- Base and upright of a bench ellipsometer; 30 a year; clean room.
- Datum, mm: bench (z), beam plane (y), mid-width (x).
- Arm pivots x ±135, z 283: bearings Ø52 × 15, backs at y 108 and 121.
- From each pivot: pin bush Ø16, 52.2 below, y 92 to 150; brakes Ø10, 35 above and below; stop Ø6, 49 above; M8 lock and M5 keeper, 45 and 59.5 inboard, y 138.
- Stage plate 230 × 270, centre y −43, underside z 70; the lift reaches z 4.5.
- Its nine M4 screws, x and y: (±48.5, −171.5), (±48.5, 85.5), (±108.5, −96), (±108.5, 48), (−108.5, −154).
- Hood from z 68: inside 424 wide, 288 high, leaning 2.75°.
- Chassis, M4: x ±105, z 87 and 227, y 135.5.
- Stays, M4 pairs: (±45, 110, 333), (±168.6, 110, 333), (±177.7, 119.1, 144.2).
- Connector panel, M4: x ±100, y 198.
- Lamp Ø10: x 0, z 283. Index blocks, M3: x ±67, z 277.5 and 288.5.
- Earth, M4 on bare bosses, y 135.5: x −153, z 90 and 112; x −50 and −28, z 285.
- Cable clips, M4: (±157, 135.5, 212). Tie mounts, M3, on the gussets' sloping edges: x −135, z 101; x 135, z 157.
- Pin bushes' set screws, M6, from outboard: y 143.5, z 230.8.
- Feet Ø16 × 3, glued on: x ±203, y −177 and 204.
- Load: 150 N down, 240 from a pivot.

A hand's 150 N at 240 mm puts 36 N m on a pivot, and both pivots must keep their place to each other and to the stage. Base and upright are therefore one casting, with no joint to shift.

At 30 a year, a foam pattern buried in sand needs no hard tool. A356 is cast with 8 to 10 mm walls and 6 mm ribs. The pivot bosses stand 3 mm proud of the upright, so only they are machined, not the whole face.

Each hub holds both bearing seats, 13 mm apart, with a Ø45 shoulder between them. The pin's bush has a 58 mm long seat. The 36 N m is 690 N at 52 mm radius, so that seat carries 690/(16 × 58) = 0.7 MPa on average. An 8 mm gusset joins each bush boss to the deck.

Under the stage, a well with 6 mm walls surrounds the lift. It ends at z 3, 1.5 mm below the lift's lowest point, and its sloping ribs let a bench's edge slide past.

CAD program (CadQuery, mm):

```python
"""Frame."""

import math
import cadquery as cq

PITCH = {2: 0.4, 2.5: 0.45, 3: 0.5, 4: 0.7, 5: 0.8, 6: 1, 8: 1.25}
CLEARANCE = {2: 2.4, 2.5: 2.9, 3: 3.4, 4: 4.5, 5: 5.5, 6: 6.6, 8: 9}
SHOULDER_D = 6
SHOULDER_M = 5
SHOULDER_THREAD = 9.5
DRILL_POINT = 0.3  # height of a 118 degree point, times the diameter
DOWEL_GRIP = 0.02  # a pressed dowel's hole is reamed so much under size
EDGE = 0.4
LENGTH = {"Tie mount screw": 6}
FOOT_H = 3
POST, POST_DROP = 24, 5  # corner posts, which stand out under the skirt
BASE_W, BASE_H, BASE_R, BASE_EDGE = 430, 60, 10, 2.5
BASE_FRONT, BASE_REAR = -189, 216
BASE_D, BASE_MID = BASE_REAR - BASE_FRONT, (BASE_REAR + BASE_FRONT) / 2
SKIRT_Z = FOOT_H + POST_DROP
DECK = SKIRT_Z + BASE_H
CAST, RIB, RIB_H, CAST_R = 8, 6, 36, 3  # wall, ribs and fillets
SIDE_RIB_Y = -45
OPENING_W, OPENING_D = 196, 238  # under the stage plate
WELL_W, WELL_L, WELL_Y = 44, 66, -11  # the guard round the lift's column and screw
WALL_Y, WALL_T, RIM_D = 95, 10, 23  # the upright's face, its thickness, and its rim's depth
WALL_BACK = WALL_Y + WALL_T
RECESS_W, RECESS_H, RECESS_D, RECESS_Z, RECESS_R, RECESS_DRAFT = 160, 120, 26, 198, 10, 5
PIVOT_X, PIVOT_Z = 135, 283
BOSS_D, BOSS_Y = 122, 92
HUB_D, HUB_Y = 72, 137
GUSSET_Y, GUSSET_TOP_Y, BOSS_THREAD, LAMP_SPOT = 195, 145, 10, 20
LAMP_D = 10
LAMP_WALL = 8
SIDES = (-1, 1)  # source, receiver
HOOD_H = 291
HOOD_T = 3
HOOD_R = 7
HOOD_GAP = 1.5
HOOD_LEAN = 2.75  # degrees, sides and back
LEAN = math.tan(math.radians(HOOD_LEAN))
WINDOW_UP = 48
STAY_X = 45
STAY_Y = 110
STAY_Z = 320
STAY_PITCH = 16
STAY_SCREW_UP = 13
STAY_NUT_UP = 237
HOOD_SCREW_IN = 35
PANEL_SCREWS = [(side * 100, 198) for side in SIDES]
COVER_NUTS = [(side * STAY_X, STAY_NUT_UP) for side in SIDES]
HOOD_SCREWS = [(side * (BASE_W / 2 - HOOD_SCREW_IN - up * LEAN), up) for up in (STAY_NUT_UP, WINDOW_UP) for side in SIDES]
CHASSIS_Y = 135.5
CHASSIS_Z = 157
EARTHS = [(-153, 112), (-153, 90), (-50, 285), (-28, 285)]  # a bare boss and a screw each: inlet, panel, supply, laser
CLIP_X = 170
CLIP_Y = CHASSIS_Y
CLIP_Z = 212
CLIP_REACH = 13
GUSSET_SADDLES = (101, 157)
DISC_GAP = 0.3
INDEX_SCREW_X, INDEX_PITCH = 67, 11
PIVOT_OD = 52
PIVOT_SEATS = (108, 121)
PIVOT_SHOULDER = 45
RING_SCREW_R = 49
DRAG_R, DRAG_D, DRAG_L, DRAG_LUG, DRAG_SPRING = 35, 10, 14, 20, (1.5, 9.6, 22)  # sprung plugs that brake each arm; wire, outer, fitted
DRAG_Y = BOSS_Y - DISC_GAP
DRAG_FLOOR = DRAG_Y + DRAG_L + DRAG_SPRING[2]
ARM_STOP = (6, 16, 1.2)
PIN_R = 52
PIN_Z = PIVOT_Z - PIN_R
PIN_BUSH_D = 16
PIN_BOSS = 24
PIN_BOSS_OUT = 6
PIN_BOSS_Y = 150
ECCENTRIC = 0.2
PIN_BUSH_Z, BUSH_SCREW_Y = PIN_Z - ECCENTRIC, 143.5
SECTOR_Y = 138
LOCK_R = 45
LOCK_M = 8
LOCK_DEEP = 14
LOCK_X = PIVOT_X - LOCK_R
LOCK_COLLAR = 22
KEEPER_PLAY = 0.5
KEEPER_BOSS = 12
KEEPER_R = LOCK_R + (LOCK_COLLAR + SHOULDER_D) / 2 + KEEPER_PLAY
PLATE_W, PLATE_D, PLATE_T, PLATE_Y, PAD_H = 230, 270, 15, -43, 2
PLATE_Z = DECK + PAD_H
PLATE_TOP = PLATE_Z + PLATE_T
PLATE_SCREWS = [(sx * 48.5, sy * 128.5) for sx in SIDES for sy in SIDES]
PLATE_SCREWS += [(side * 108.5, y) for side in SIDES for y in (-53, 91)] + [(-108.5, -111)]


def level(z, y=0):
    """Workplane on the level z, with its origin at y."""
    return cq.Workplane("XY", origin=(0, y, z))


def upright(y):
    """Workplane on the plane y for points (x, z); its normal points to the front."""
    return cq.Workplane("XZ", origin=(0, y, 0))


def grid(pitches, at=(0, 0)):
    return [(at[0] + sx * pitches[0] / 2, at[1] + sy * pitches[1] / 2) for sx in SIDES for sy in SIDES]


def pair(x, y=0):
    return [(side * x, y) for side in SIDES]


CHASSIS_SCREWS = grid((210, 140), (0, CHASSIS_Z))
PIVOTS = pair(PIVOT_X, PIVOT_Z)
LOCKS = pair(LOCK_X, PIVOT_Z)
KEEPERS = pair(PIVOT_X - KEEPER_R, PIVOT_Z)
ARM_STOPS = pair(PIVOT_X, PIVOT_Z + RING_SCREW_R)
PIN_BUSHES = pair(PIVOT_X, PIN_BUSH_Z)
DRAGS = [(x, z + side * DRAG_R) for x, z in PIVOTS for side in SIDES]
INDEX_SCREWS = grid((2 * INDEX_SCREW_X, INDEX_PITCH), (0, PIVOT_Z))
GUSSET_SLOPE = (GUSSET_Y - GUSSET_TOP_Y) / (PIN_Z - DECK)
GUSSET_THREADS = [cq.Plane(origin=(side * PIVOT_X, GUSSET_Y - (z - DECK) * GUSSET_SLOPE, z), xDir=(1, 0, 0), normal=(0, -1, -GUSSET_SLOPE))
                  for side, z in zip(SIDES, GUSSET_SADDLES)]
CLIP_SCREWS = pair(CLIP_X - CLIP_REACH, CLIP_Z)
CLIP_PADS = [(x, CLIP_Y, z) for x, z in pair(CLIP_X - CLIP_REACH / 2, CLIP_Z)]
STAY_PADS = [(x,
              STAY_Y - (up - STAY_NUT_UP) * math.sin(math.radians(HOOD_LEAN)),
              STAY_Z + STAY_SCREW_UP + (up - STAY_NUT_UP) * math.cos(math.radians(HOOD_LEAN)))
             for x, up in COVER_NUTS + HOOD_SCREWS]


def rounded(width, depth, radius):
    return cq.Sketch().rect(width, depth).vertices().fillet(radius)


def bore(points, y, d, depth):
    """Holes at the points (x, z), from the plane y to the front; to the rear if the depth is negative."""
    return upright(y).pushPoints(points).circle(d / 2).extrude(depth)


def tap(places, m, depth):
    """Blind threads along the normal; the core hole goes two pitches further."""
    core, deep = m - PITCH[m], depth + 2 * PITCH[m]
    thread = (
        cq.Workplane("XZ")
        .polyline([(0, 0), (m / 2, 0), (m / 2, depth), (core / 2, depth), (core / 2, deep), (0, deep + DRILL_POINT * core)])
        .close()
        .revolve(360, (0, 0, 0), (0, 1, 0))
        .val()
    )
    return places.eachpoint(lambda place: thread.moved(place), True)


def upright_block(y, inset):
    """The upright's outline, so far inside the hood, as deep as the rim from the plane y."""
    half, top = BASE_W / 2 - HOOD_T - inset, HOOD_H - HOOD_T - inset
    return (
        upright(y)
        .polyline([(-half, DECK), (half, DECK), (half - top * LEAN, DECK + top), (top * LEAN - half, DECK + top)])
        .close()
        .extrude(-RIM_D)
        .edges("|Y and >Z")
        .fillet(HOOD_R - HOOD_T)
    )


def frame_casting():
    """Base and upright in one."""
    back = upright(WALL_BACK)
    foot = level(FOOT_H, BASE_MID)
    frame = (
        foot.placeSketch(rounded(BASE_W, BASE_D, BASE_R))
        .extrude(DECK - FOOT_H)
        .faces(">Z").edges().fillet(BASE_EDGE)
    )
    frame = (
        frame.cut(foot.rect(BASE_W, BASE_D - 2 * POST).extrude(POST_DROP))
        .cut(foot.rect(BASE_W - 2 * POST, BASE_D).extrude(POST_DROP))
        .faces("<Z").edges().fillet(BASE_EDGE)
    )

    # Rooms between skirt and ribs
    skirt = level(SKIRT_Z, BASE_MID)
    posts = (
        skirt.rarray(BASE_W - POST, BASE_D - POST, 2, 2)
        .rect(POST + 2 * CAST_R, POST + 2 * CAST_R)
        .extrude(BASE_H - CAST)
    )
    room = (
        skirt.rect(BASE_W - 2 * CAST, BASE_D - 2 * CAST)
        .extrude(BASE_H - CAST)
        .cut(posts)
        .edges("|Z").fillet(2 * CAST_R)
        .faces(">Z").edges().fillet(CAST_R)
    )
    frame = frame.cut(room)
    ceiling = level(DECK - CAST)
    for points, width, depth in (
        (pair(PIVOT_X, BASE_MID), RIB, BASE_D - CAST),
        ([(0, WALL_Y + WALL_T / 2)], BASE_W - CAST, RIB),
        (pair((PIVOT_X + (BASE_W - CAST) / 2) / 2, SIDE_RIB_Y), (BASE_W - CAST) / 2 - PIVOT_X, RIB),
    ):
        frame = frame.union(ceiling.pushPoints(points).rect(width, depth).extrude(-RIB_H))

    # Pad and opening for the stage
    frame = frame.union(level(DECK, PLATE_Y).placeSketch(rounded(PLATE_W - 2, PLATE_D - 2, CAST_R)).extrude(PAD_H))
    frame = frame.cut(level(DECK - CAST, PLATE_Y).placeSketch(rounded(OPENING_W, OPENING_D, 15)).extrude(CAST + PAD_H))

    # Well round the lift, as deep as the posts; its ribs are skids, on which a bench's edge rides under column and screw
    top, under = DECK - CAST, DECK - CAST - RIB_H
    for plane, near, far, half in (
        ("XZ", -PIVOT_X, PIVOT_X, WELL_W / 2 + RIB),
        ("YZ", BASE_FRONT + CAST / 2 - WELL_Y, WALL_Y + WALL_T / 2 - WELL_Y, WELL_L / 2 + RIB),
    ):
        skid = (
            cq.Workplane(plane, origin=(0, WELL_Y, 0))
            .polyline([(near, top), (near, under), (-half, FOOT_H), (half, FOOT_H), (far, under), (far, top)])
            .close()
            .extrude(RIB / 2, both=True)
        )
        frame = frame.union(skid)
    well = level(FOOT_H, WELL_Y)
    frame = frame.union(well.slot2D(WELL_L + 2 * RIB, WELL_W + 2 * RIB, 90).extrude(DECK - CAST - FOOT_H))
    frame = frame.cut(well.slot2D(WELL_L, WELL_W, 90).extrude(DECK - CAST - FOOT_H))

    # Upright with its rim, rounded at its edge and blended into the deck
    frame = frame.union(upright_block(WALL_Y, HOOD_GAP))
    rim = cq.selectors.BoxSelector((-BASE_W, WALL_Y - 0.1, PLATE_TOP), (BASE_W, WALL_Y + 0.1, DECK + HOOD_H))
    frame = frame.edges(rim).fillet(BASE_EDGE)
    frame = frame.cut(upright_block(WALL_BACK, HOOD_GAP + CAST))
    middle = CAST_R * math.sqrt(0.5)
    blend = (
        cq.Workplane("YZ")
        .moveTo(WALL_Y, DECK + CAST_R)
        .threePointArc((WALL_Y - CAST_R + middle, DECK + CAST_R - middle), (WALL_Y - CAST_R, DECK))
        .lineTo(WALL_Y, DECK)
        .close()
        .extrude(BASE_W / 2 - HOOD_T - HOOD_GAP - CAST_R, both=True)
    )
    frame = frame.union(blend)

    # Recess behind the chuck
    bulge = (
        cq.Workplane("XZ", origin=(0, WALL_BACK, RECESS_Z))
        .placeSketch(rounded(RECESS_W + 2 * CAST, RECESS_H + 2 * CAST, RECESS_R + CAST))
        .extrude(WALL_T - RECESS_D - CAST)
        .faces(">Y").edges().fillet(RECESS_R)
    )
    recess = (
        cq.Workplane("ZX", origin=(0, WALL_Y, RECESS_Z))
        .placeSketch(rounded(RECESS_H, RECESS_W, RECESS_R))
        .extrude(RECESS_D, taper=RECESS_DRAFT)
    )
    frame = frame.union(bulge).cut(recess)
    for y, radius in ((WALL_Y + RECESS_D, 7), (WALL_Y, CAST_R)):
        edges = cq.selectors.BoxSelector((-RECESS_W, y - 0.1, RECESS_Z - RECESS_H), (RECESS_W, y + 0.1, RECESS_Z + RECESS_H))
        frame = frame.edges(edges).fillet(radius)

    # Bosses under the pivot discs
    frame = frame.union(back.pushPoints(PIVOTS).circle(BOSS_D / 2 + CAST_R).extrude(WALL_BACK - BOSS_Y))
    for x, z in PIVOTS:
        cove = cq.Solid.makeTorus(BOSS_D / 2 + CAST_R + 0.1, CAST_R, cq.Vector(x, BOSS_Y - 0.1, z), cq.Vector(0, 1, 0))
        frame = frame.cut(cq.Workplane(obj=cove))

    # Hubs with lugs for index pin, drag plugs, lock screw and its keeper, and gussets
    frame = frame.union(back.pushPoints(PIVOTS).circle(HUB_D / 2).extrude(WALL_BACK - HUB_Y))
    for points, length, width, angle, y in (
        (pair(PIVOT_X - LOCK_R / 2, PIVOT_Z), LOCK_R, 22, 0, HUB_Y),
        (pair(PIVOT_X, PIVOT_Z - PIN_R / 2), PIN_R, DRAG_LUG, 90, HUB_Y),
        (PIVOTS, 2 * DRAG_R, DRAG_LUG, 90, HUB_Y),
        (pair(PIVOT_X - (LOCK_R + KEEPER_R) / 2, PIVOT_Z), KEEPER_R - LOCK_R, KEEPER_BOSS, 0, SECTOR_Y),
        (pair(PIVOT_X + PIN_BOSS_OUT / 2, PIN_BUSH_Z), PIN_BOSS_OUT, PIN_BOSS, 0, PIN_BOSS_Y),
    ):
        frame = frame.union(back.pushPoints(points).slot2D(length + width, width, angle).extrude(WALL_BACK - y))
    frame = frame.union(upright(HUB_Y).pushPoints(LOCKS).circle(10).extrude(HUB_Y - SECTOR_Y))
    for side in SIDES:
        gusset = (
            cq.Workplane("YZ", origin=(side * PIVOT_X, 0, 0))
            .polyline([(WALL_BACK, DECK), (GUSSET_Y, DECK), (GUSSET_TOP_Y, PIN_Z), (WALL_BACK, PIN_Z)])
            .close()
            .extrude(CAST / 2, both=True)
        )
        frame = frame.union(gusset)

    # Bosses for mounting plate, hood stays, cable clips and earth
    frame = frame.union(back.pushPoints(CHASSIS_SCREWS + EARTHS).circle(7).extrude(WALL_BACK - CHASSIS_Y))
    for pads, length in ((STAY_PADS, STAY_PITCH), (CLIP_PADS, CLIP_REACH)):
        for x, y, z in pads:
            frame = frame.union(back.pushPoints([(x, z)]).slot2D(length + 14, 14).extrude(WALL_BACK - y))
    return frame


frame = frame_casting()
boss_rims = cq.selectors.BoxSelector((-BASE_W, BOSS_Y - 0.1, PLATE_TOP), (BASE_W, BOSS_Y + 0.1, DECK + HOOD_H))
frame = frame.edges(boss_rims).chamfer(EDGE)

# Bearing seats and holes
frame = (
    frame.cut(bore(PIVOTS, HUB_Y, PIVOT_SHOULDER, HUB_Y - BOSS_Y))
    .cut(bore(PIVOTS, HUB_Y, PIVOT_OD, HUB_Y - PIVOT_SEATS[1]))
    .cut(bore(PIVOTS, BOSS_Y, PIVOT_OD, BOSS_Y - PIVOT_SEATS[0]))
    .cut(bore(PIN_BUSHES, PIN_BOSS_Y, PIN_BUSH_D, PIN_BOSS_Y - BOSS_Y))
)
for side in SIDES:
    bush_screw = cq.Workplane("YZ", origin=(side * PIVOT_X, BUSH_SCREW_Y, PIN_BUSH_Z))
    frame = frame.cut(bush_screw.circle(6 / 2).extrude(side * (PIN_BOSS / 2 + PIN_BOSS_OUT)))
frame = (
    frame.cut(bore(DRAGS, BOSS_Y, DRAG_D, BOSS_Y - DRAG_FLOOR))
    .cut(tap(upright(SECTOR_Y).pushPoints(LOCKS), LOCK_M, LOCK_DEEP))
    .cut(tap(upright(SECTOR_Y).pushPoints(KEEPERS), SHOULDER_M, SHOULDER_THREAD + 1.5))
    .cut(bore(ARM_STOPS, WALL_BACK, ARM_STOP[0] - DOWEL_GRIP, WALL_BACK - BOSS_Y))
    .cut(bore(INDEX_SCREWS, WALL_BACK, CLEARANCE[3], WALL_T))
    .cut(bore([(0, PIVOT_Z)], WALL_BACK, LAMP_D + 0.2, WALL_T))
    .cut(bore([(0, PIVOT_Z)], WALL_BACK, LAMP_SPOT, WALL_T - LAMP_WALL))
    .cut(level(PLATE_Z, PLATE_Y).pushPoints(PLATE_SCREWS).circle(4 / 2).extrude(-(PAD_H + CAST)))
    .cut(level(DECK).pushPoints(PANEL_SCREWS).circle(4 / 2).extrude(-(CAST + CAST_R)))
    .cut(tap(upright(CHASSIS_Y).pushPoints(CHASSIS_SCREWS + EARTHS), 4, BOSS_THREAD))
    .cut(tap(upright(CLIP_Y).pushPoints(CLIP_SCREWS), 4, BOSS_THREAD))
)
for x, y, z in STAY_PADS:
    frame = frame.cut(tap(upright(y).pushPoints([(x + side * STAY_PITCH / 2, z) for side in SIDES]), 4, BOSS_THREAD))
for plane in GUSSET_THREADS:
    frame = frame.cut(tap(cq.Workplane(plane).pushPoints([(0, 0)]), 3, LENGTH["Tie mount screw"]))

result = frame
```
